Design the holder that grips a user's pen on a plotter's vertical slide. Datum: the middle of the slide block's front face, x across, z up.

- Pens are 8 to 14 mm thick and must stand upright whatever their size.
- Block: 17 wide, four M2 threads 2.5 deep on 12 (x) by 13 (z). M2 x 8 screws, fitted from the front.
- The user tightens an M3 x 30 thumbscrew by hand, pulling about 80 N. Its thread is a steel slot nut, 9.8 x 8 x 3.8, already in the kit. Weight discs of 24 mm sit on the screw near its head.
- A hardened pin, 3 x 26, sticks out 16 mm backward from the block's face plane at x −10.5, z −10.5. A servo lifts the slide by it, 13 N at stall.
- Light, as it rests on the pen. 400 a year.

A vee, a ring, a nut pocket and crossing holes in one light piece would need a costly mould; at 400 a year I print it in PETG. It is printed upright, so the thumbscrew's pull runs along the layers.

A 90° groove, 32 mm tall, holds the pen upright: up to 11 mm on its flanks, and thicker ones, up to 14 mm, on the two edges where the ring's bore cuts the flanks. The thumbscrew presses from the front through a ring of 27 mm outside and 19 inside. The ring is only 8 mm high, so it fits between the two rows of M2 screws and a key goes straight in. Pulled straight, the least section, two walls of 2.9 x 8 beside the nut, sees 80 / 46 = 1.7 MPa; bending in the ring comes on top.

The nut drops into a slot from above and stands on a small keel. Under the M2 heads 6 mm remain, so 2 mm of thread enter the block. A 1 mm shoulder along the block's side sets the clamp square. The pin is glued 10 mm deep into a 3.1 mm hole.

The model, in FreeCAD:

```python
"""Pen clamp."""

import math
import FreeCAD as App
import Part
from FreeCAD import Vector

CLEAR = {2: 2.4, 3: 3.4, 4: 4.5, 5: 5.5}
BLOCK_W = 17
BLOCK_HOLES = (12, 13)
BLOCK_V = -10.5
CLAMP_W = 27
CLAMP_H = 32
CLAMP_BACK = 14
RING_AT = 16.5
RING_D = 27
RING_BORE = 19
RING_H = 8  # it lies between the two rows of screws, which go straight in
NOSE_W = 16
NOSE_L = 35.5
NUT_AT = 29.5
NUT_SLOT = (10.2, 4.2, 4.2)  # wide, long, and deep under the screw's axis
CLAMP_WALL = 6  # under the screw heads
CLAMP_SINK = 4.4
KEEL = (6, 2)  # wide and high, under the nose: the nut stands on it
SHOULDER = (1, 0.1)  # height and play: it lies along the block's side and sets the pen upright
PEN_AT = 11
PIN_AT = (-10.5, -21)
PIN_IN = 10
PIN_HOLE_D = 3.1  # the pin is glued in
PEN_D = 10


def blind_hole(d, depth):
    """Down from z = 0, with the drill's point."""
    point = 0.3 * d
    hole = Part.makeCylinder(d / 2, depth, Vector(0, 0, -depth))
    return hole.fuse(Part.makeCone(0, d / 2, point, Vector(0, 0, -depth - point)))


vee = PEN_AT - PEN_D / math.sqrt(2)  # the pen lies in a 90 degree groove
pin_hole = blind_hole(PIN_HOLE_D, PIN_IN)

back = Part.makeBox(CLAMP_W, CLAMP_BACK, CLAMP_H, Vector(-CLAMP_W / 2, -CLAMP_BACK, -CLAMP_H / 2))
shoulder_w = (CLAMP_W - BLOCK_W) / 2 - SHOULDER[1]
shoulder = Part.makeBox(shoulder_w, SHOULDER[0], CLAMP_H, Vector(CLAMP_W / 2 - shoulder_w, 0, -CLAMP_H / 2))

ring = Part.makeCylinder(RING_D / 2, RING_H, Vector(0, -RING_AT, -RING_H / 2))
nose = Part.makeBox(NOSE_W, NOSE_L - RING_AT, RING_H, Vector(-NOSE_W / 2, -NOSE_L, -RING_H / 2))
outline = ring.fuse(nose).removeSplitter()
corner_y = -RING_AT - math.sqrt(RING_D**2 - NOSE_W**2) / 2
corners = [
    e for e in outline.Edges
    if abs(e.CenterOfMass.y - corner_y) < 0.01
    and abs(abs(e.CenterOfMass.x) - NOSE_W / 2) < 0.01
    and abs(e.BoundBox.ZLength - RING_H) < 0.01
]
outline = outline.makeFillet(4, corners)

keel = Part.makeBox(KEEL[0], NOSE_L - RING_AT, KEEL[1], Vector(-KEEL[0] / 2, -NOSE_L, -RING_H / 2 - KEEL[1]))
clamp = back.multiFuse([shoulder, outline, keel]).removeSplitter()

bore = Part.makeCylinder(RING_BORE / 2, CLAMP_H, Vector(0, -RING_AT, -CLAMP_H / 2))
groove = Part.Face(Part.makePolygon([
    Vector(0, -vee, -CLAMP_H / 2),
    Vector(-RING_BORE / 2, -vee - RING_BORE / 2, -CLAMP_H / 2),
    Vector(0, -RING_AT, -CLAMP_H / 2),
    Vector(RING_BORE / 2, -vee - RING_BORE / 2, -CLAMP_H / 2),
    Vector(0, -vee, -CLAMP_H / 2),
])).extrude(Vector(0, 0, CLAMP_H))
clamp = clamp.cut(bore.fuse(groove))

clamp = clamp.cut(Part.makeBox(
    NUT_SLOT[0], NUT_SLOT[1], CLAMP_H,
    Vector(-NUT_SLOT[0] / 2, -NUT_AT - NUT_SLOT[1] / 2, -NUT_SLOT[2]),
))
clamp = clamp.cut(Part.makeCylinder(CLEAR[3] / 2, NOSE_L - RING_AT, Vector(0, -NOSE_L, 0), Vector(0, 1, 0)))

for x in (-BLOCK_HOLES[0] / 2, BLOCK_HOLES[0] / 2):
    for z in (-BLOCK_HOLES[1] / 2, BLOCK_HOLES[1] / 2):
        seat = Vector(x, -CLAMP_WALL, z)
        clamp = clamp.cut(Part.makeCylinder(CLEAR[2] / 2, CLAMP_WALL, seat, Vector(0, 1, 0)))
        clamp = clamp.cut(Part.makeCylinder(CLAMP_SINK / 2, RING_AT - CLAMP_WALL, seat, Vector(0, -1, 0)))

pin_hole.Placement = App.Placement(
    Vector(PIN_AT[0], 0, PIN_AT[1] - BLOCK_V), App.Rotation(Vector(1, 0, 0), -90)
)
clamp = clamp.cut(pin_hole)

result = clamp.removeSplitter()
Part.show(result)
```
